- Ties two sides of a rooftop weather rim together at a mitred corner, from inside.
- Both sides are aluminium angle with a 3 mm upright wall; their feet lie flat under this part.
- Datum: the inner corner where the two walls meet, on top of the feet. The walls rise 29 mm from there.
- Each wall has two 4.5 mm holes for M4, 25 and 45 mm from the datum and 14.5 mm up.
- A foam gasket lies along the top of the walls, so nothing may stand above them.
- Load: wind on the cover pushes one side outward with up to 70 N.
- Outdoors, −40 to +30 °C.
- Quantity: 12 a year.

Two walls at a right angle with holes in both call for a short piece of angle. Sawing it from 60 x 60 x 3 mm stock in 6063-T6 needs no bending, and the same alloy as the rim avoids a galvanic pair in the wet.

I cut it 29 mm long, so it fills the wall's height and ends flush under the foam. The 60 mm legs carry the outer hole at 45 mm and leave 15 mm beyond it. With two screws a leg, neither wall can pivot about a single screw and open the mitre. The 70 N is small for four M4 screws. Tumbling takes off the saw burrs, which could otherwise cut the foam.

The part in FreeCAD (millimetres):

```python
"""Rim corner."""

import FreeCAD as App
import Part
from FreeCAD import Vector

CLEAR = {2: 2.2, 2.5: 2.7, 3: 3.4, 4: 4.5, 5: 5.5}
RIM_LEG = 32
RIM_T = 3
CORNER_LEG, CORNER_H = 60, RIM_LEG - RIM_T
CORNER_HOLES = (25, 45)  # from the corner piece's heel


def drilled(shape, places, d, depth):
    holes = [Part.makeCylinder(d / 2, depth, at, -normal) for at, normal in places]
    return shape.cut(holes)


CORNER_SCREWS = [(Vector(s, RIM_T, CORNER_H / 2), Vector(0, 1, 0)) for s in CORNER_HOLES] + [(Vector(RIM_T, s, CORNER_H / 2), Vector(1, 0, 0)) for s in CORNER_HOLES]

corner = Part.makeBox(CORNER_LEG, RIM_T, CORNER_H)
corner = corner.fuse(Part.makeBox(RIM_T, CORNER_LEG, CORNER_H)).removeSplitter()
corner = drilled(corner, CORNER_SCREWS, CLEAR[4], RIM_T)

result = corner
Part.show(result)
```
